When a gripper's air cylinders are unscrewed for service, nothing keeps its two carriages on their rails, and a carriage that runs off loses its balls. A keeper at the open end should prevent that.
- It mounts on the deck's end face, 120 mm wide and 10 mm high, which has M3 threads at 33 and 53 mm to each side of the middle, at half height.
- The carriages run 45 mm to each side of the middle. They are 27 mm wide and start 2 mm below the deck. Their rails end 0.5 mm short of the deck's end face.
- In normal work they stop 1 mm short of this face, so the keeper is never struck by the cylinders.
- It only has to stop a carriage pushed by hand.
- It moves with the gripper and is handled by fitters.
- 40 a year.

Since only a hand pushes on it, a flat plate is enough: 4 mm of 5052-H32 sheet, laser-cut with no bends. It covers the deck's end face, 120 × 10 mm, so its edges line up with the deck and are easy to place.

Two tabs, each 24 mm wide, hang 5 mm below the deck in front of the rails. The carriages begin 2 mm down, so each tab overlaps its carriage by 3 mm. That is enough to stop it, and it adds little weight.

Four 3.4 mm holes take the M3 screws, two astride each rail, so a push on a tab is held close by. The holes are narrower than the sheet is thick, which our laser doesn't cut cleanly, so they are drilled. All corners are rounded to 1 mm for the fitter's hands.

The part in CadQuery (millimetres):

```python
"""End stop. x runs across the deck from its middle; y points up, from the gripper's wrist axes 61 mm above the deck's top; z = 0 lies on the deck's end face."""

import cadquery as cq

SIDES = (-1, 1)
CLEARANCE = {3: 3.4, 4: 4.5, 5: 5.5, 6: 6.6, 8: 9}
WRIST_FLAT = 8
PLATFORM_T = 8
GROOVE = 1
WINDOW_PLATE_H = 47
DECK_W = 120
DECK_T = 10
RAIL_Y = 45
SCREW_PAIR, SCREW_PAIR_Y = 20, 43  # end stop screws, astride each rail
STOP_T = 4
STOP_TAB = 5
STOP_TAB_W = 24
JAW_R = 1
PLATFORM_Z = -WRIST_FLAT - PLATFORM_T  # its underside
DECK_TOP = PLATFORM_Z - WINDOW_PLATE_H + 2 * GROOVE
DECK_Z = DECK_TOP - DECK_T
PAIR_YS = [side * SCREW_PAIR_Y + k * SCREW_PAIR / 2 for side in SIDES for k in SIDES]
STOP_HOLES = [(y, DECK_Z + DECK_T / 2) for y in PAIR_YS]

stop = (
    cq.Workplane("XY")
    .moveTo(0, DECK_TOP - DECK_T / 2)
    .rect(DECK_W, DECK_T)
    .extrude(STOP_T)
    .pushPoints([(side * RAIL_Y, DECK_Z - STOP_TAB / 2) for side in SIDES])
    .rect(STOP_TAB_W, STOP_TAB)
    .extrude(STOP_T)
    .edges("|Z")
    .fillet(JAW_R)
    .faces(">Z")
    .workplane(origin=(0, 0, 0))
    .pushPoints(STOP_HOLES)
    .hole(CLEARANCE[3])
)

result = stop
```
